- Job: catch one rear corner of a snap-on sheet cover on a rack panel. This is the left-hand clip, seen from the rear.
- Base: a steel deck 1.5 thick with a slot 7.2 wide and 3 long, front to back. Datum: the slot's centre at the deck's top.
- Below the deck, an earth stud's head begins 15.8 behind the datum.
- Cover: a flange comes down in front of the clip, leaning 8 degrees to the rear. A tab on it, 4 wide, 2 high and 1 proud, points rearward. When shut, the tab's centre is 15.5 above the datum and 1.7 toward the panel's middle, and the flange's rear face is 1 behind the datum.
- The cover's side wall stands 4 outside the datum.
- Motion: the tab pushes the clip back 1 mm at each fitting, then snaps in.
- Dry indoor air; 20,000 a year of this hand.

A catch that bends 1 mm at every fitting calls for spring strip. I take stainless 301, 0.5 thick, stamped and bent in a progressive die; it needs no plating.

The foot, 12 long and 6.6 wide, goes down through the slot at a slant, swings flat under the deck and is spot-welded there. It ends short of the stud's head.

The stem leans 8 degrees like the cover's flange. Above its lower part it widens to 10, toward the middle only, because the cover's wall is close outside. That leaves 2.5 of metal on each side of a 5 × 2.6 window for the tab. The tip leans 30 degrees further back and guides the tab in.

The tab bends the stem most just above the window, about 16 from the lower bend: 3 × 190,000 × 0.5 × 1 / (2 × 16.1²) = 550 MPa. Hard 301 bears that; soft sheet would stay bent.

The part in CadQuery (millimetres):

```python
"""Left cover clip. side: 1 right, -1 left. The origin is the outer end of the foot's bend."""

from math import cos, radians, sin
import cadquery as cq

CLIP_T = 0.5
CLIP_R = 2
CLIP_FOOT = 12
CLIP_STEM_W, CLIP_HEAD_W, CLIP_LEAN, CLIP_FLARE, CLIP_TIP_R = 6.6, 10, 8, 30, 4.5
CLIP_STEM, CLIP_TIP, CLIP_SHOULDER, CLIP_WINDOW, CLIP_WINDOW_AT = 20, 7.5, (11.3, 14), (5, 2.6), 17.4


def step(point, length, angle):
    return point[0] + length * cos(radians(angle)), point[1] + length * sin(radians(angle))


def sheet_face(path, angles, d):
    """The sharp-cornered line at distance d to the left of the middle line, whose legs run at the angles."""
    before, after = [angles[0], *angles], [*angles, angles[-1]]
    return [step(p, d / cos(radians((b - a) / 2)), (a + b) / 2 + 90) for p, a, b in zip(path, before, after)]


CLIP_KNEE = step((0, 0), CLIP_STEM, 90 + CLIP_LEAN)
CLIP_END = step(CLIP_KNEE, CLIP_TIP, 90 + CLIP_LEAN + CLIP_FLARE)
CLIP_PATH = [(-CLIP_FOOT, 0), (0, 0), CLIP_KNEE, CLIP_END]
CLIP_ANGLES = [0, 90 + CLIP_LEAN, 90 + CLIP_LEAN + CLIP_FLARE]
side = -1

# Bent sheet, with concentric radii at both bends
inner = sheet_face(CLIP_PATH, CLIP_ANGLES, CLIP_T / 2)
outer = sheet_face(CLIP_PATH, CLIP_ANGLES, -CLIP_T / 2)
clip = cq.Workplane("YZ").polyline(inner + outer[::-1]).close().extrude(-CLIP_HEAD_W)
for line, radius in [(inner, CLIP_R), (outer, CLIP_R + CLIP_T)]:
    for corner in line[1:-1]:
        clip = clip.edges(cq.selectors.NearestToPointSelector((-CLIP_HEAD_W / 2, *corner))).fillet(radius)

# Narrow stem and window, cut square to the stem
stem = cq.Plane((0, 0, 0), (1, 0, 0), (0, -cos(radians(CLIP_LEAN)), -sin(radians(CLIP_LEAN))))
cutter = (
    cq.Workplane(stem)
    .polyline([(-CLIP_STEM_W, -CLIP_FOOT), (-CLIP_STEM_W, CLIP_SHOULDER[0]), (-CLIP_HEAD_W, CLIP_SHOULDER[1]),
               (-CLIP_HEAD_W, -CLIP_FOOT)])
    .close()
    .moveTo(-CLIP_HEAD_W / 2, CLIP_WINDOW_AT)
    .rect(*CLIP_WINDOW)
    .extrude(CLIP_FOOT + 1, both=True)
)
clip = clip.cut(cutter)

# Rounded tip corners
corners = (cq.selectors.NearestToPointSelector((0, *CLIP_END))
           + cq.selectors.NearestToPointSelector((-CLIP_HEAD_W, *CLIP_END)))
clip = clip.edges(corners).fillet(CLIP_TIP_R)

result = clip if side > 0 else clip.mirror("YZ")
```
